- Running surface of a driven robot wheel on smooth hall floors. z = 0 is the wheel's middle.
- Outside diameter 165 mm, and it must run true.
- It sits on an aluminium rim 138 across, z -28 to 28, with three grooves 6 wide and 1.5 deep at z = -12, 0 and 12.
- Metal covers, 137.8 across, lie against both ends of the rim. Their joints should not catch dirt.
- Width up to 70 mm.
- Load 1,962 N; 22 N m of drive and braking torque; 1.7 m/s.
- Wet floors; the rim can pass 80 °C.
- No air to look after.
- 3,000 a year.

A solid tread has to carry 1,962 N and push with 22 / 0.0825 = 267 N. I use cast polyurethane of 90 Shore A: firm enough to carry the load, soft enough to grip. It bears about 80 °C, so a hotter rim is a limit that the drive has to respect.

It cures in a mould round the primed rim, which bonds it without a separate fitting step. The polyurethane fills the three grooves, so it stays keyed sideways if the bond starts to peel.

The tread is 13.5 mm deep. Its sides slope from 60 mm at the root to 54 at the running face, which lets the mould open, and the corners have a 3 mm radius. At the root it reaches 2 mm past the rim on each side and covers the joints. The running face is turned after curing, so it is true to the rim.

The model, in CadQuery:

```python
"""Tread."""

import cadquery as cq

WHEEL_D, TREAD_W, RUNNING_W, TREAD_CORNER = 165, 60, 54, 3
RIM_D = 138
BOND_GROOVES, BOND_W, BOND_DEPTH = (-12, 0, 12), 6, 1.5  # grooves that key the tread

tread = (
    cq.Workplane("XZ")
    .polyline([
        (RIM_D / 2, -TREAD_W / 2),
        (WHEEL_D / 2, -RUNNING_W / 2),
        (WHEEL_D / 2, RUNNING_W / 2),
        (RIM_D / 2, TREAD_W / 2),
    ])
    .close()
    .revolve(360, (0, 0, 0), (0, 1, 0))
    .edges("%CIRCLE")
    .edges(cq.selectors.RadiusNthSelector(-1))
    .fillet(TREAD_CORNER)
)

for z in BOND_GROOVES:
    bond_groove = (
        cq.Workplane("XZ")
        .moveTo(RIM_D / 2 - BOND_DEPTH / 2, z)
        .rect(BOND_DEPTH, BOND_W)
        .revolve(360, (0, 0, 0), (0, 1, 0))
    )
    tread = tread.union(bond_groove)

result = tread
```
